This piece closes the gear room of a small servo, guides its output and ties it to a tray. Datum: centre of the case's bottom face, x toward the motor, z up, mm.

- Case rim: z 16.7, 23.3 x 11.3. Inside it a spigot, 21.1 x 9.1 and cut back to a radius of 1.45 round the screws, rises to z 17.1 and centres the cover. Four 1.2 mm thread-forming screws at x ±10.25, y ±4.25, tips at z 21.
- Tray: top face at z 16.7, 2 mm screws at x ±15.
- Output, x -6: wheels of radius 4.5 to z 18.75 and 4.4 to z 25.1; journal 4.82 across. A lug, radius 3.45 to 4.4, 54° wide, top z 26.25, faces -x at neutral and must stop at ±100°. Horn above z 27.8.
- Pin, x -0.7: diameter 0.9, top z 26.3; wheels of radius 4.5 to z 17.0 and 4.3 to z 21.05, then a pinion of radius 1.8 to z 25.1.
- Label: 5.6 x 9.4.

Teeth push with 48 N, the horn with 9.4 N. Dusty air. 300,000 a year.

The output's side load has to reach the tray, so sleeve and tabs are one piece, injection moulded in ABS. It draws straight off a core along the shafts, with 1 degree of draft on the walls.

Walls are 1.05 mm, eased to about 0.9 beside the 9 mm wheel, which keeps 0.2 mm of air. The top stands at z 26.9 only over the two gear axes. Beyond them it drops to z 23, where the label lies in a recess 0.15 mm deep.

The sleeve is 4.9 mm in bore, for 0.08 mm of play, and runs 2.2 mm up to a raised ring at z 27.4, clear of the horn. Round it lies the lug's groove. A 106-degree block facing +x fills part of it: 360 less 200 of travel, less the lug's 54. A blind socket holds the pin, with 0.15 mm over its end. Tabs are 1.5 mm thick with 2.4 mm holes; the case screws cut into 0.95 mm pilots that end 0.6 mm beyond their tips.

The model, in build123d:

```python
"""Top cover."""

from math import cos, radians, sin, tan
from build123d import *

LENGTH, WIDTH = 23.5, 11.5  # at the lower seam, from which the draft runs both ways
DRAFT, COVER_DRAFT = 0.6, 1.0
COVER_CORNER = 0.5
LOWER_SEAM, UPPER_SEAM = 5.8, 16.7
LABEL_DECK, STEP_TOP = 23.0, 26.9
BEVEL_RUN, BEVEL_DROP = 1.4, 1.3
STEP_R, LOBE_R = 6.2, 3.3
RING_D, RING_H = 9.5, 0.5
EDGE_R = 0.3
TAB_SPAN, TAB_T, TAB_CORNER, TAB_BLEND = 34.5, 1.5, 1.2, 0.25
TAB_HOLE, TAB_PITCH = 2.4, 30.0  # for 2 mm mounting screws
LABEL_X = 6.15
LABEL_L = 5.6
LABEL_W = 9.4
LABEL_CORNER, LABEL_MARGIN, LABEL_SINK = 0.5, 0.15, 0.15
RELIEF_H = 1.0
COVER_WALL = 1.05
SCREW_INSET = 1.5  # from the case's sides and ends at the lower seam
SCREW_X, SCREW_Y = LENGTH / 2 - SCREW_INSET, WIDTH / 2 - SCREW_INSET
COVER_POST = 1.4
INSIDE_R = 0.25
FLOOR_R = 0.15
OUTPUT_X = -6.0
CENTRES = 5.3
PIN_X = OUTPUT_X + CENTRES
TRAVEL, OVERTRAVEL = 90, 10  # to each side of neutral; the stops lie a little beyond
SECOND_WHEEL = (0.24, 36, -0.4, 1.15, 0.65)
LAST_WHEEL = (0.39, 20, -0.15, 0.95, 0.6)
GEAR_3_Z, GEAR_3_WHEEL = 19.05, 2.0
OUTPUT_Z, OUTPUT_FACE = 21.3, 3.8
END_PLAY, TOP_PLAY, GEAR_ROOM = 0.05, 0.1, 0.2  # under each gear, over each stack, and round each wheel
STACK_TOP = OUTPUT_Z + OUTPUT_FACE
PIN_D, PIN_L, PIN_Z, PIN_BOSS, PIN_ROOM = 0.9, 11, 15.3, 2.6, 0.15  # PIN_ROOM: over its end
BUSH_D = 4.9
BUSH_WALL = 0.9
LUG_R = 4.4
LUG_H = 1.15
LUG_ANGLE = 3 * 360 / LAST_WHEEL[1]
CASE_SCREW_L = 20
CASE_SCREW_CLEAR, CASE_SCREW_PILOT = 1.3, 0.95
TIP_ROOM = 0.6  # beyond a screw's tip
ON_BASE = (Align.CENTER, Align.CENTER, Align.MIN)


def level(z):
    return Plane.XY.offset(z)


def lean(z):
    """What the draft has taken off each side of the case at height z."""
    return abs(min(z, UPPER_SEAM) - LOWER_SEAM) * tan(radians(DRAFT)) + max(z - UPPER_SEAM, 0) * tan(radians(COVER_DRAFT))


def polar(radius, angle):
    return radius * cos(radians(angle)), radius * sin(radians(angle))


def screw_places():
    return GridLocations(2 * SCREW_X, 2 * SCREW_Y, 2, 2)


def footprint(z, corner, length=LENGTH):
    """The case's outline at height z."""
    less = 2 * lean(z)
    with BuildSketch(level(z)) as outline:
        RectangleRounded(length - less, WIDTH - less, corner)
    return outline.sketch


def corner_posts(z, radius):
    """Four corner squares, each rounded about its screw."""
    side = 4 * SCREW_INSET
    with BuildSketch(level(z)) as posts:
        with GridLocations(2 * (SCREW_X - radius) + side, 2 * (SCREW_Y - radius) + side, 2, 2):
            RectangleRounded(side, side, radius)
    return posts.sketch


def room(z, wall, post):
    """The outline inside a wall at height z, round the four screw posts."""
    less = 2 * (wall + lean(z))
    posts = corner_posts(0, post)
    with BuildSketch(level(z)) as outline:
        Rectangle(LENGTH - less, WIDTH - less)
        add(posts, mode=Mode.SUBTRACT)
        fillet([v for v in outline.vertices() if abs(v.X) > (LENGTH - less) / 2 - 0.01 or abs(v.Y) > (WIDTH - less) / 2 - 0.01], INSIDE_R)
    return outline.sketch


def beside_step(z, wall):
    """What lies over the label deck, in front of the step and its lobe; with a wall, the same seen from inside."""
    with BuildSketch(level(z)) as outline:
        with Locations((OUTPUT_X, 0)):
            Rectangle(LENGTH, 2 * WIDTH, align=(Align.MIN, Align.CENTER))
            Circle(STEP_R - wall, mode=Mode.SUBTRACT)
        with Locations((PIN_X, 0)):
            Circle(LOBE_R - wall, mode=Mode.SUBTRACT)
    return outline.sketch


def bevel(wall):
    """Side view of the slope at the motor end."""
    x, drop = LENGTH / 2 - lean(LABEL_DECK) - BEVEL_RUN, 1.4 * wall
    with BuildSketch(Plane.XZ) as wedge:
        Polygon((x - BEVEL_RUN, LABEL_DECK + BEVEL_DROP - drop), (x + 2 * BEVEL_RUN, LABEL_DECK - 2 * BEVEL_DROP - drop), (x + 2 * BEVEL_RUN, LABEL_DECK + BEVEL_DROP), align=None)
    return wedge.sketch


def sector(z, outer, middle, angle, x=0):
    """A slice of a disc about the angle middle."""
    rim = [Vector(x, 0) + polar(outer, middle + k * angle / 2) for k in (-1, 0, 1)]
    with BuildSketch(level(z)) as piece:
        with BuildLine():
            ThreePointArc(*rim)
            Polyline(rim[2], (x, 0), rim[0])
        make_face()
    return piece.sketch


def tip_radius(teeth):
    module, count, shift, addendum, _ = teeth
    return module * (count / 2 + shift + addendum)


def drafted(outline, height, angle=DRAFT, edge=0):
    """An outline drawn up or down from its own level, narrowing by the draft; edge rounds its far end."""
    base = Plane.XY.offset(outline.center().Z)
    with BuildPart() as prism:
        extrude(outline, amount=abs(height), dir=(0, 0, 1 if height > 0 else -1))
        draft(prism.faces().filter_by(lambda f: abs(f.normal_at().Z) < 0.5), base, angle if height > 0 else -angle)
        if edge:
            fillet(prism.faces().sort_by(Axis.Z)[-1 if height > 0 else 0].edges(), edge)
    return prism.part


ceiling, low_ceiling = STEP_TOP - COVER_WALL, LABEL_DECK - LABEL_SINK - COVER_WALL
thrust_z = STACK_TOP + TOP_PLAY
groove_top = thrust_z + LUG_H + END_PLAY
with BuildPart() as hollow:  # the gear room
    add(drafted(room(UPPER_SEAM, COVER_WALL, COVER_POST), ceiling - UPPER_SEAM, COVER_DRAFT, FLOOR_R))
    add(drafted(beside_step(STEP_TOP, COVER_WALL + lean(STEP_TOP) - lean(UPPER_SEAM)), low_ceiling - STEP_TOP, COVER_DRAFT), mode=Mode.SUBTRACT)
    extrude(bevel(COVER_WALL), amount=WIDTH, both=True, mode=Mode.SUBTRACT)
    # the walls are eased round both stacks, and the stop lug runs in a groove under the ring
    eased = tip_radius(SECOND_WHEEL) + GEAR_ROOM + lean(GEAR_3_Z) - lean(UPPER_SEAM)
    for x, top in ((OUTPUT_X, ceiling), (PIN_X, GEAR_3_Z + GEAR_3_WHEEL + TOP_PLAY + GEAR_ROOM)):
        with Locations((x, 0, UPPER_SEAM)):
            Cone(eased, eased - lean(top) + lean(UPPER_SEAM), top - UPPER_SEAM, align=ON_BASE)
    with Locations((OUTPUT_X, 0, ceiling)):
        Cylinder(LUG_R + 0.12, groove_top - ceiling, align=ON_BASE)
    fillet(hollow.edges().group_by(Axis.Z)[-1], INSIDE_R)
with BuildPart() as step:
    with BuildSketch(level(UPPER_SEAM)) as outline:
        add(footprint(UPPER_SEAM, COVER_CORNER).moved(Pos(Z=-UPPER_SEAM)))
        add(beside_step(0, 0), mode=Mode.SUBTRACT)
        fillet([v for v in outline.vertices() if OUTPUT_X < v.X < PIN_X + LOBE_R / 2], 0.5)
    add(drafted(outline.sketch, STEP_TOP - UPPER_SEAM, COVER_DRAFT, EDGE_R))
with BuildPart() as tabs:
    add(drafted(footprint(UPPER_SEAM, TAB_CORNER, TAB_SPAN), TAB_T, COVER_DRAFT, 0.2))
    with Locations(level(UPPER_SEAM + TAB_T)), GridLocations(TAB_PITCH, 0, 2, 1):
        CounterSinkHole(TAB_HOLE / 2, TAB_HOLE / 2 + 0.15, TAB_T, 90)
    root = LENGTH / 2 - lean(UPPER_SEAM + TAB_T + TAB_BLEND)
    with BuildSketch(Plane.XZ):  # the tabs blend into the end walls
        with Locations((0, UPPER_SEAM + TAB_T)):
            Rectangle(2 * (root + TAB_BLEND), TAB_BLEND, align=(Align.CENTER, Align.MIN))
        with Locations((0, UPPER_SEAM + TAB_T + TAB_BLEND)), GridLocations(2 * (root + TAB_BLEND), 0, 2, 1):
            Circle(TAB_BLEND, mode=Mode.SUBTRACT)
    extrude(amount=WIDTH / 2 - lean(UPPER_SEAM) - COVER_CORNER, both=True)
with BuildPart() as cover:
    add(drafted(footprint(UPPER_SEAM, COVER_CORNER), LABEL_DECK - UPPER_SEAM, COVER_DRAFT))
    extrude(bevel(0), amount=WIDTH, both=True, mode=Mode.SUBTRACT)
    fillet([e for f in cover.faces() if f.normal_at().Z > 0.5 for e in f.edges()], EDGE_R)
    add([step.part, tabs.part])
    # bearing ring and label recess
    with Locations((OUTPUT_X, 0, STEP_TOP)):
        Cylinder(RING_D / 2, RING_H, align=ON_BASE)
    fillet(cover.edges().group_by(Axis.Z)[-1], 0.4)
    with BuildSketch(level(LABEL_DECK)), Locations((LABEL_X, 0)):
        RectangleRounded(LABEL_L + 2 * LABEL_MARGIN, LABEL_W + 2 * LABEL_MARGIN, LABEL_CORNER + LABEL_MARGIN)
    extrude(amount=-LABEL_SINK, mode=Mode.SUBTRACT)
    add(hollow.part, mode=Mode.SUBTRACT)
    # stop for the output gear's lug and socket for the gear pin
    stop_angle = 360 - 2 * (TRAVEL + OVERTRAVEL) - LUG_ANGLE
    extrude(sector(thrust_z, STEP_R - COVER_WALL, 0, stop_angle, OUTPUT_X), amount=groove_top - thrust_z, dir=(0, 0, 1))
    with Locations((PIN_X, 0, thrust_z)):
        Cylinder(PIN_BOSS / 2, ceiling - thrust_z, align=ON_BASE)
    with Locations(Plane((PIN_X, 0, thrust_z), z_dir=(0, 0, -1))):
        CounterSinkHole(PIN_D / 2, PIN_D / 2 + 0.1, PIN_Z + PIN_L + PIN_ROOM - thrust_z, 90)
    # the output's bush is a full sleeve from the wheel up to the ring
    with Locations((OUTPUT_X, 0, thrust_z)):
        Cylinder(BUSH_D / 2 + BUSH_WALL, groove_top - thrust_z, align=ON_BASE)
    with Locations(Plane((OUTPUT_X, 0, thrust_z), z_dir=(0, 0, -1))):
        CounterSinkHole(BUSH_D / 2, BUSH_D / 2 + 0.1, STEP_TOP + RING_H - thrust_z, 90)
    with Locations(Plane((0, 0, UPPER_SEAM), (1, 0, 0), (0, 0, -1))), screw_places():
        CounterSinkHole(CASE_SCREW_PILOT / 2, CASE_SCREW_CLEAR / 2, RELIEF_H + CASE_SCREW_L + TIP_ROOM - UPPER_SEAM, 60)

result = cover.part
```
